- Wedge that spreads six gripper jaws by 6 mm each. Datum: its rear face, Z forward. It moves 12.9 mm, with up to 550 N.
- Piston stem behind: M10 × 1, 6.5 long, with a 4.95 mm rod running on through the centre.
- Guide: a 4 mm long hole, 14 mm round with flats 12.1 apart, at Z 13.3 to 17.3 at rest. It can be set up to 6.5 mm further back. In front of it is a 19.8 mm recess. The flats face two opposite arms of the star, and the corners beside them have a 2.1 mm radius.
- Jaws, 60° apart: ramps at 25° to the axis, their lower edge at radius 5.4, Z 26.8 when closed.
- A star stands in the way from Z 34.4: hub 6.6 across, six arms 2 wide, midway between the jaws. The cone must pass it without touching.
- One million greased cycles; 200 a year.

Each jaw touches the cone along a short line and slides there every cycle. I use 16MnCr5, turned and milled soft, then case-hardened and ground on the working faces. The thread stays soft.

The 25° flank starts 2.4 mm above the closed jaws' lower edge and widens to 19 mm, the most that fits the recess with 0.4 mm round it. At full spread about 1.7 mm of flank height still bears.

At the end of its travel the tip stands 7.7 mm past the star's underside. A cup 7.4 mm wide and 8 mm deep takes the hub, with 0.3 mm to spare, and three 3 mm cuts right across let the six arms through. The price is a tip wall of only 0.6 mm.

The slots must stay in line with the arms, so the 13.94 mm shank has flats 12.0 mm apart. It is 17.5 mm long, and stays in the guide at every setting.

The model, in FreeCAD:

```python
"""Cone."""

import FreeCAD as App
import Part
from FreeCAD import Vector
from math import atan2, degrees, radians, sqrt, tan

JAWS = 6
HALF_PITCH = 180 / JAWS
JAW_ANGLES = [2 * HALF_PITCH * k for k in range(JAWS)]
BLADE_ANGLES = [a + HALF_PITCH for a in JAW_ANGLES]
LEAD_IN = 0.3
DRILL_POINT = 140
TAP_RUNOUT = 2  # pitches drilled beyond a blind thread
CONE_ANGLE = 25  # half-angle
EJECT_STROKE = 5
GROOVE_W = 2
LAND = 0.8
SEAL_BAND = GROOVE_W + 2 * LAND
SPREAD_MAGNET_T = 1.5
FLOOR_Z = 2.5
EJECT_FOOT_H, EJECT_FRONT_LAND = 3.9, 1.1
EJECT_PISTON_H = EJECT_FOOT_H + LAND + GROOVE_W + EJECT_FRONT_LAND
DIVIDER_Z = FLOOR_Z + EJECT_PISTON_H + EJECT_STROKE
DIVIDER_PLUG_H = LAND + GROOVE_W
DIVIDER_FLANGE_T = 1.3
STEP_Z = DIVIDER_Z + DIVIDER_PLUG_H
CIRCLIP_Z = STEP_Z + DIVIDER_FLANGE_T
SPREAD_PISTON_Z = CIRCLIP_Z + 0.2
SPREAD_NOSE_H = SPREAD_MAGNET_T  # rear nose of the piston that the cone is screwed to
SPREAD_PISTON_H = SPREAD_NOSE_H + SEAL_BAND
STEM_L = 5
STEM_THREAD = 10
STEM_PITCH = 1
STEM_SHOULDER = SPREAD_PISTON_H + STEM_L
HEAD_Z = 47
JAW_Z = 56.5
GUIDE_D = 14
GUIDE_FLATS = 12.1
CONE_Z = SPREAD_PISTON_Z + STEM_SHOULDER
SHANK_D, SHANK_FLATS, SHANK_CORNER = GUIDE_D - 0.06, GUIDE_FLATS - 0.1, 3
SHANK_L = HEAD_Z + 0.2 - CONE_Z
SHANK_RELIEF_D, SHANK_RELIEF_W, SHANK_THREAD_DEPTH = 11.8, 1.2, 8
CONE_D, CONE_BORE = 19, 5.2
RAMP_R, RAMP_LAP = 5.4, 2.4  # where the cone meets the underside of a closed jaw, and how far its tip stands above that
CONE_H = JAW_Z + RAMP_LAP - CONE_Z
CONE_CUP_D, CONE_CUP_H, CONE_SLOT_W, CONE_SLOT_CORNER = 7.4, 8, 3, 0.5  # take the star's hub and arms
SLOPE = tan(radians(CONE_ANGLE))


def point_length(d):
    return d / 2 / tan(radians(DRILL_POINT / 2))


def arc(x, y, r, start, end):
    return Part.makeCircle(r, Vector(x, y, 0), Vector(0, 0, 1), start, end)


def flatted_outline(d, flats, corner):
    """A round with two flats and round corners: the cone's shank, or its guide."""
    r, h = d / 2, flats / 2
    # centre of a corner, tangent to the flat and to the round
    y = h - corner
    x = sqrt((r - corner) ** 2 - y ** 2)
    a = degrees(atan2(y, x))
    return Part.Face(Part.Wire([
        arc(0, 0, r, -a, a),
        arc(x, y, corner, a, 90),
        Part.makeLine(Vector(x, h, 0), Vector(-x, h, 0)),
        arc(-x, y, corner, 90, 180 - a),
        arc(0, 0, r, 180 - a, 180 + a),
        arc(-x, -y, corner, 180 + a, 270),
        Part.makeLine(Vector(-x, -h, 0), Vector(x, -h, 0)),
        arc(x, -y, corner, 270, 360 - a),
    ]))


def cone_diameter(z):
    return 2 * (RAMP_R + (JAW_Z - CONE_Z - z) * SLOPE)


C = LEAD_IN
CONE_RIM_H = JAW_Z - CONE_Z - (CONE_D / 2 - RAMP_R) / SLOPE
RELIEF_Z = SHANK_L - SHANK_RELIEF_W

# flatted shank, with a turned lead-in at its end
shank = flatted_outline(SHANK_D, SHANK_FLATS, SHANK_CORNER).extrude(Vector(0, 0, RELIEF_Z))
shank = shank.common(Part.makeCone(SHANK_D / 2 - C, SHANK_D / 2 - C + RELIEF_Z, RELIEF_Z))

relief = Part.makeCylinder(SHANK_RELIEF_D / 2, SHANK_RELIEF_W, Vector(0, 0, RELIEF_Z))
rim = Part.makeCylinder(CONE_D / 2, CONE_RIM_H - SHANK_L, Vector(0, 0, SHANK_L))
ramp = Part.makeCone(CONE_D / 2, cone_diameter(CONE_H) / 2, CONE_H - CONE_RIM_H, Vector(0, 0, CONE_RIM_H))
cone = shank.multiFuse([relief, rim, ramp]).removeSplitter()

# bore, and the thread for the stem
drill_d = STEM_THREAD - STEM_PITCH
drill_depth = SHANK_THREAD_DEPTH + TAP_RUNOUT * STEM_PITCH
cone = cone.cut(Part.makeCylinder(CONE_BORE / 2, CONE_H))
cone = cone.cut(Part.makeCylinder(STEM_THREAD / 2, SHANK_THREAD_DEPTH))
cone = cone.cut(Part.makeCylinder(drill_d / 2, drill_depth))
cone = cone.cut(Part.makeCone(drill_d / 2, 0, point_length(drill_d), Vector(0, 0, drill_depth)))

cone = cone.cut(Part.makeCylinder(CONE_CUP_D / 2, CONE_CUP_H, Vector(0, 0, CONE_H - CONE_CUP_H)))

slot = Part.makeBox(2 * CONE_D, CONE_SLOT_W, CONE_H, Vector(-CONE_D, -CONE_SLOT_W / 2, CONE_H - CONE_CUP_H))
slot = slot.makeFillet(CONE_SLOT_CORNER, [e for e in slot.Edges if abs(e.Length - 2 * CONE_D) < 1e-6])
for angle in BLADE_ANGLES[:JAWS // 2]:  # the star's arms pass between the prongs
    cone = cone.cut(slot.rotated(Vector(0, 0, 0), Vector(0, 0, 1), angle))

result = cone.removeSplitter()
Part.show(result)
```
